A toy robot's upper arm is two half shells joined on a flat seam. This is the outer half, with half of the elbow.

Datum: shoulder axis in the seam plane, arm hanging; x forward, y up.

- Inner half: same rim, with sockets 10.6 mm across at (0, 0) and 3.9 mm at (0, -19.3). It carries the shoulder's bearing.
- Elbow axis: (0, -33.6). The forearm's fork leaves 5.15 mm on this side of the seam, round a 7.24 mm pin. Its barrel has 7.9 mm radius.
- A 7 × 1.5 mm O-ring on the pin must give friction.
- The forearm opens 60 degrees. A block in it then stops against this arm, 34 degrees below forward, with 10.6 mm of room from the elbow axis.
- A 70 N pull at the hand puts 4.1 N m on that stop.
- Room: 13 mm outward of the seam, within the toy's width of 150 mm.

The half is an ABS shell, 1.8 mm thick, pulled straight off the seam and ultrasonically welded to its partner. Two hollow dowels, 10.5 mm and 3.8 mm across, reach 2.5 mm over the seam into the sockets and locate the weld. A 1 mm spine joins them and runs on to the elbow.

A flat rim would spread the vibration over its whole 1.8 mm width, and melt late and unevenly. So a broken ridge along its middle starts the weld and melts into the seam. It is 0.5 mm wide at the base and 0.35 mm high, in 2.4 mm lengths about every 3.2 mm, left out where a corner has no room for it.

The elbow is a full ring, 5 mm thick on this side, because an open hook would spread under a pull. Its bore clears the pin by 0.12 mm, and a chamber at the seam squeezes the O-ring's 1.5 mm cord into 1.15 mm.

The stop is a lug on the ring, out to 10.3 mm radius and 4.5 mm thick on this side, hidden in the forearm. It is shaped to the bent forearm's hollow. The 4.1 N m load is estimated to leave about 39 MPa in it, still to be tested.

Outside, the shoulder ends in a hexagon with a dimple.

The model, in CadQuery:

```python
"""Right upper arm outer."""

import math
import cadquery as cq

LIMB_WALL = 1.8
SHELL_DRAFT, DRAFT, PIN_DRAFT = 1.5, 0.7, 0.55
LEAD_IN = 0.5
FAR = 45  # above every shell
UPPER_ARM_L = 33.6
WRIST = (21.2, 19.3)  # from the elbow, with the upper arm at ARM_SET and the elbow fully bent
ARM_SET = 33
DOWEL_D, DOWEL_WALL, DOWEL_L = 3.8, 0.9, 2.5  # hollow
DIRECTOR, DIRECTOR_PITCH = (2.4, 0.5, 0.35), 3.2  # length, base and height of the ridges that start an ultrasonic weld
SHOULDER_BORE = 5.3
SHOULDER_BARREL_R, SHOULDER_BARREL_OUT = 17, 8.8
HEX_R, HEX_H, DIMPLE_D = 12.6, 3, 8.6
UPPER_ARM = ((-33, -8.2, 11.2, 7.4, 2.4), (-24, -9.6, 11.2, 7.8, 2.4), (-10, -11.2, 11.2, 8.2, 2.4))
FOREARM, FOREARM_ANGLE = ((-2, -10.5, 7.2, 6.8, 2.5), (10, -11.8, 9, 8, 2.5), (22, -13.6, 10.9, 8.8, 2.6), (37, -14, 10.9, 8.6, 2.6)), 21
ELBOW_R = 7.9
ELBOW_MITRE = 76
ELBOW_BACK = 180
TONGUE_HALF = 5
ELBOW_PIN_R = 3.62
RING_SQUEEZED = 1.15
RING_ROOM = 0.95
ELBOW_LUG, ELBOW_LUG_R, ELBOW_LUG_HALF = (-30, -18, -1), 10.3, 4.5  # where its ramp, its tip and its stop face lie
ELBOW_LUG_GAP = 0.3
ARM_DOWEL = (0, -19.3)
ELBOW_SEAT_R = ELBOW_PIN_R + RING_SQUEEZED
ELBOW_AT = cq.Location(cq.Vector(0, -UPPER_ARM_L, 0), cq.Vector(0, 0, 1), -ARM_SET)
ABOVE = cq.Solid.makeBox(400, 400, 100, cq.Vector(-200, -200, 0))


def tan(degrees):
    return math.tan(math.radians(degrees))


def polar(r, degrees):
    return r * math.cos(math.radians(degrees)), r * math.sin(math.radians(degrees))


def rect(x0, x1, y0, y1):
    return (x0, y0), (x1, y0), (x1, y1), (x0, y1)


def both(half):
    """An outline from its right half."""
    half = [p for p in half if p[0]]
    return *half, *((-p[0], *p[1:]) for p in half[::-1])


def turns(points):
    """Each corner (x, y, radius) of an outline, with the ways to its neighbours."""
    spots = [cq.Vector(*p[:2]) for p in points]
    for k, p in enumerate(points):
        yield spots[k], (spots[k - 1] - spots[k]).normalized(), (spots[(k + 1) % len(spots)] - spots[k]).normalized(), p[2] if len(p) > 2 else 0


def inset(points, by):
    """The outline drawn in all round."""
    hand = math.copysign(1, sum(a[0] * b[1] - a[1] * b[0] for a, b in zip(points, (*points[1:], points[0]))))
    out = []
    for spot, back, on, r in turns(points):
        a, b = cq.Vector(back.y, -back.x) * hand, cq.Vector(-on.y, on.x) * hand
        moved = spot + (a + b) * (by / (1 + a.dot(b)))
        out.append((moved.x, moved.y, r and max(r - by * math.copysign(1, on.cross(back).z * hand), 0.2)))
    return out


def outline(points, z=0):
    """A closed wire through corners (x, y) or (x, y, radius)."""
    ends, edges = [], []
    for spot, back, on, r in turns(points):
        spot, half = spot + cq.Vector(0, 0, z), back.getAngle(on) / 2
        a, b = (spot + way * (r / math.tan(half)) for way in (back, on))
        ends.append((a, b, r and cq.Edge.makeThreePointArc(a, spot + (back + on).normalized() * (r / math.sin(half) - r), b)))
    for (_, b, arc), (a, _, _) in zip(ends, (*ends[1:], ends[0])):
        edges += [arc, cq.Edge.makeLine(b, a)] if arc else [cq.Edge.makeLine(b, a)]
    return cq.Wire.assembleEdges(edges)


def prism(points, z0, z1, draft=DRAFT):
    """The outline at z0, narrowing by its draft toward z1 (widening, if that is negative)."""
    return cq.Solid.makeLoft([outline(points, z0), outline(inset(points, abs(z1 - z0) * tan(draft)), z1)], True)


def turned(profile):
    """A body of revolution about Z from corners (radius, z) or (radius, z, corner radius)."""
    face = cq.Face.makeFromWires(outline(profile))
    body = cq.Solid.revolve(face, 360.0, cq.Vector(0, 0, 0), cq.Vector(0, 1, 0))
    return body.rotate(cq.Vector(0, 0, 0), cq.Vector(1, 0, 0), 90)


def peg(d, z0, z1, draft=DRAFT):
    """A round peg, d across at z0."""
    return turned(((0, z0), (d / 2, z0), (d / 2 - abs(z1 - z0) * tan(draft), z1), (0, z1)))


def hollowed(profile, wall):
    """The profile of a body of revolution, less its wall; it starts and ends on the axis."""
    inner = inset(both(profile), wall)[:len(profile) - 2]
    return (0, profile[0][1] + math.copysign(wall, profile[-1][1] - profile[0][1])), *inner, (0, profile[-1][1] - math.copysign(wall, profile[-1][1] - profile[0][1]))


def sector(r, start, end):
    """A fan about the origin that reaches past the radius r."""
    return (0, 0), *(polar(1.5 * r, start + (end - start) * k / 4) for k in range(5))


def even(rows, count=18):
    """Rows at even steps, on curves that pass through the given ones and never overshoot them."""
    steps = [math.hypot(b[0] - a[0], max(abs(v - u) for u, v in zip(a[1:4], b[1:4]))) for a, b in zip(rows, rows[1:])]
    rates = [[(v - u) / h for u, v in zip(a, b)] for a, b, h in zip(rows, rows[1:], steps)]
    slopes = [rates[0], *([2 * p * q / (p + q) if p * q > 0 else 0 for p, q in zip(a, b)] for a, b in zip(rates, rates[1:])), rates[-1]]
    out, count = [], min(count, 2 * len(rows) - 1)
    for i in range(count):
        s, k = i * sum(steps) / (count - 1), 0
        while k < len(steps) - 1 and s > steps[k]:
            s, k = s - steps[k], k + 1
        t, h = s / steps[k], steps[k]
        out.append([(1 + 2 * t) * (1 - t) ** 2 * a + t * (1 - t) ** 2 * h * p + t * t * (3 - 2 * t) * b + t * t * (t - 1) * h * q
                    for a, b, p, q in zip(rows[k], rows[k + 1], slopes[k], slopes[k + 1])])
    return out


def laid(rows, wall):
    """Even rows of the surface that lies one wall inside, each with the slope that gives its draft."""
    rows, out = even(rows), []
    for k, (y, x0, x1, depth, n) in enumerate(rows):
        a, b = rows[max(k - 1, 0)], rows[min(k + 1, len(rows) - 1)]
        tilts = [math.atan2(grows, b[0] - a[0]) for grows in (a[1] - b[1], b[2] - a[2], b[3] - a[3])]
        shift = wall * math.sin(sum(tilts) / 3)
        left, right, top = ((wall - shift * math.sin(t)) / math.cos(t) for t in tilts)
        out.append((y + shift, x0 + left, x1 - right, depth - top, n, tan(SHELL_DRAFT) * min(1 / math.cos(max(map(abs, tilts[:2]))), 4)))
    return out


def arch(y, x0, x1, depth, n, slope, foot):
    """A section at y, from x0 over to x1. n: 2 is an ellipse, 3 full, 5 nearly square."""
    middle, half, high = (x0 + x1) / 2, (x1 - x0) / 2 + slope * foot, depth + foot
    lean, angles = slope * high, [k * math.pi / 400 for k in range(401)]
    rise = [math.sin(t) ** (2 / n) if 0 < k < 400 else 0 for k, t in enumerate(angles)]
    fine = [(middle + (half - lean * r) * math.copysign(abs(math.cos(t)) ** (2 / n), math.cos(t)), y, high * r - foot) for t, r in zip(angles, rise)]
    run = [0]
    for a, b in zip(fine, fine[1:]):
        run.append(run[-1] + math.dist(a, b))
    points = [fine[0]]
    for k in range(1, 14):
        s = run[-1] * k / 14
        i = sum(length <= s for length in run) - 1
        points.append([a + (b - a) * (s - run[i]) / (run[i + 1] - run[i]) for a, b in zip(fine[i], fine[i + 1])])
    points = [cq.Vector(*p) for p in (*points, fine[-1])]
    ways = [cq.Vector(-lean, 0, way * high).normalized() * (run[-1] / 14) for way in (1, -1)]
    return cq.Wire.assembleEdges([
        cq.Edge.makeSpline(points, tangents=ways, parameters=[float(k) for k in range(15)], scale=False),
        cq.Edge.makeLine(points[-1], points[0]),
    ])


def hull(rows, wall=0, foot=0):
    """A sculpted half body along Y through rows (y, x0, x1, depth, fullness). With wall: what lies so far inside; foot: how far it passes the parting plane."""
    return cq.Solid.makeLoft([arch(*row, foot) for row in laid(rows, wall)])


def standing(body, foot):
    """What of a body lies above the parting plane, or its foot."""
    return body.intersect(ABOVE.moved(cq.Location(cq.Vector(0, 0, -foot)))).clean()


def dowel(at, d=DOWEL_D):
    """A tube that is cored to the wall and locates two halves: the outer half's passes the seam and enters the inner half's. It has a lead-in."""
    grows = FAR * tan(DRAFT)
    r, less = d / 2, DOWEL_L * tan(DRAFT)
    tube = turned(((r - DOWEL_WALL, -DOWEL_L), (r - 0.35, -DOWEL_L), (r - less, LEAD_IN - DOWEL_L), (r, 0), (r + 0.1, 0), (r + 0.1 + grows, FAR), (r - DOWEL_WALL - less - grows, FAR)))
    return tube.moved(cq.Location(cq.Vector(*at)))


def path_from(spot, wire):
    """The edges of a closed wire in order from one of its corners, each with whether it is followed forward."""
    edges, path = wire.Edges(), []
    while edges:
        gaps = [min((edge.startPoint() - spot).Length, (edge.endPoint() - spot).Length) for edge in edges]
        edge = edges.pop(gaps.index(min(gaps)))
        forward = (edge.startPoint() - spot).Length < (edge.endPoint() - spot).Length
        spot = edge.endPoint() if forward else edge.startPoint()
        path.append((edge, forward))
    return path


def point_along(path, distance):
    """The point that lies so far along a path."""
    for edge, forward in path:
        length = edge.Length()
        if distance <= length:
            break
        distance -= length
    share = min(distance / length, 1)
    return edge.positionAt(share if forward else 1 - share)


def directors(half):
    """A broken ridge along the middle of the rim, which starts the ultrasonic weld and melts into the seam."""
    length, base, height = DIRECTOR
    seam = max((face for face in half.Faces() if abs(face.Center().z) < 0.001), key=lambda face: face.Area())
    ridge = (
        cq.Workplane("YZ", origin=(-length / 2, 0, 0))
        .polyline([(-base / 2, 0), (0, -height), (base / 2, 0)])
        .close()
        .extrude(length)
        .val()
    )
    # The ridges are spaced from the corner where the mitre meets the tube's straight side
    side_x = UPPER_ARM[0][2]
    corner = cq.Vector(side_x, side_x * tan(ELBOW_MITRE + 0.3 - ARM_SET) - UPPER_ARM_L, 0)
    path, ridges = path_from(corner, seam.outerWire()), []
    around = sum(edge.Length() for edge, _ in path)
    count = int(around / DIRECTOR_PITCH)
    for k in range(count):
        a, b = (point_along(path, around * (k + share) / count) for share in (0.1, 0.9))
        if (b - a).Length <= length:
            continue
        for side in (1, -1):
            place = cq.Plane((a + b) * 0.5, (b - a) * side, cq.Vector(0, 0, 1)).location * cq.Location(cq.Vector(0, LIMB_WALL / 2, 0))
            corners = [(place * cq.Location(cq.Vector(u * length / 2, v * base, 0))).toTuple()[0] for u in (-1, 1) for v in (-1, 1)]
            if all(seam.distance(cq.Vertex.makeVertex(*p)) < 1e-5 for p in corners):
                ridges.append(ridge.moved(place))
    return ridges


def shoulder_barrel(wall=0, foot=0):
    r = SHOULDER_BARREL_R
    profile = ((0, -9), (r + 0.3, -9), (r - 0.25, SHOULDER_BARREL_OUT - 2, 2), (HEX_R + 1, SHOULDER_BARREL_OUT, 2), (0, SHOULDER_BARREL_OUT + 0.1))
    return standing(turned(hollowed(profile, wall)), foot)


def mitre(wall=0, foot=0):
    """What lies between the upper arm's two end faces, about the elbow."""
    return prism(inset(sector(40, ELBOW_MITRE + 0.3, ELBOW_BACK), wall), -foot, FAR / 3, 1)


def upper_arm_form(wall=0, foot=0):
    top = SHOULDER_BARREL_OUT + HEX_H - wall
    nut = (
        cq.Workplane(obj=prism([(*polar(HEX_R + 0.4 - 1.15 * wall, 60 * k), 1) for k in range(6)], SHOULDER_BARREL_OUT - 3, top, 3))
        .faces(">Z").edges().fillet(0.6)
        .cut(turned(((0, top - 1.4), (DIMPLE_D / 2 - 0.5 + wall, top - 1.4, 0.8), (DIMPLE_D / 2 + 0.6 + wall, 15), (0, 15))))
    )
    # The tube ends in a mitre and a hollow round the elbow's barrel
    return (
        cq.Workplane(obj=hull(UPPER_ARM, wall, foot))
        .intersect(mitre(wall, foot).moved(ELBOW_AT))
        .cut(peg(2 * (ELBOW_R + 0.25 + wall), -2, FAR, -1).moved(ELBOW_AT))
        .union(shoulder_barrel(wall, foot))
        .union(nut)
    )


def elbow_eye():
    """A full ring with the chamber for its friction ring, and the lug that stops the open elbow. The lug's back follows the hollow of the bent forearm."""
    ramp, tip, stop = ELBOW_LUG
    r, bore = ELBOW_R - 0.2, ELBOW_PIN_R + 0.12
    ring = turned(((ELBOW_SEAT_R, 0), (r + 0.04, 0), (r - 0.04, TONGUE_HALF), (bore + 0.45, TONGUE_HALF), (bore + 0.05, TONGUE_HALF - 0.4), (bore, RING_ROOM), (ELBOW_SEAT_R, RING_ROOM)))
    neck = (
        cq.Workplane(obj=peg(2 * (ELBOW_R + 1), 0, TONGUE_HALF, 0))
        .cut(peg(2 * r - 1, 0, TONGUE_HALF, 0))
        .intersect(mitre())
    )
    lug = prism((polar(r - 0.5, ramp), (*polar(ELBOW_LUG_R, tip), 0.6), (*polar(ELBOW_LUG_R, stop), 0.3), polar(r - 0.5, stop)), 0, ELBOW_LUG_HALF, PIN_DRAFT)
    return (
        cq.Workplane(obj=ring)
        .union(neck)
        .union(cq.Workplane(obj=lug).intersect(forearm_tube(LIMB_WALL + ELBOW_LUG_GAP, 1)))
    )


def upper_arm():
    tubes = [dowel(ARM_DOWEL), dowel((0, 0), 2 * SHOULDER_BORE - 0.1)]
    spine = [prism(rect(-0.5, 0.5, y0, y1), 0, FAR, -PIN_DRAFT) for y0, y1 in ((-UPPER_ARM_L, ARM_DOWEL[1] - DOWEL_D / 2 + 0.3), (ARM_DOWEL[1] + DOWEL_D / 2 - 0.3, -SHOULDER_BORE + 0.5))]
    cavity = upper_arm_form(LIMB_WALL, 1).val().cut(*tubes, *spine)
    half = (
        upper_arm_form()
        .cut(cq.Workplane(obj=cavity))
        .union(elbow_eye().val().moved(ELBOW_AT))
        .val()
    )
    half = half.fuse(*(tube.cut(ABOVE) for tube in tubes)).clean()
    return cq.Workplane(obj=half.fuse(*directors(half)).clean())


def forearm_tube(wall=0, foot=0):
    """The cone from the elbow's mitre to the wrist boss and the fixed jaw."""
    wx, wy = WRIST
    limit = ((0, 0), (0, -20), (wx + 20, -20), (wx + 20, wy - 13), (wx + 9, wy - 11), (wx, wy), (wx - 4, wy + 14), polar(30, ELBOW_MITRE - 0.3))
    cone = hull(FOREARM, wall, foot).rotate(cq.Vector(0, 0, 0), cq.Vector(0, 0, 1), FOREARM_ANGLE - 90)
    return cq.Workplane(obj=cone).intersect(prism(inset(limit, wall), -foot - 0.5, FAR / 3, 1))


result = upper_arm()
```
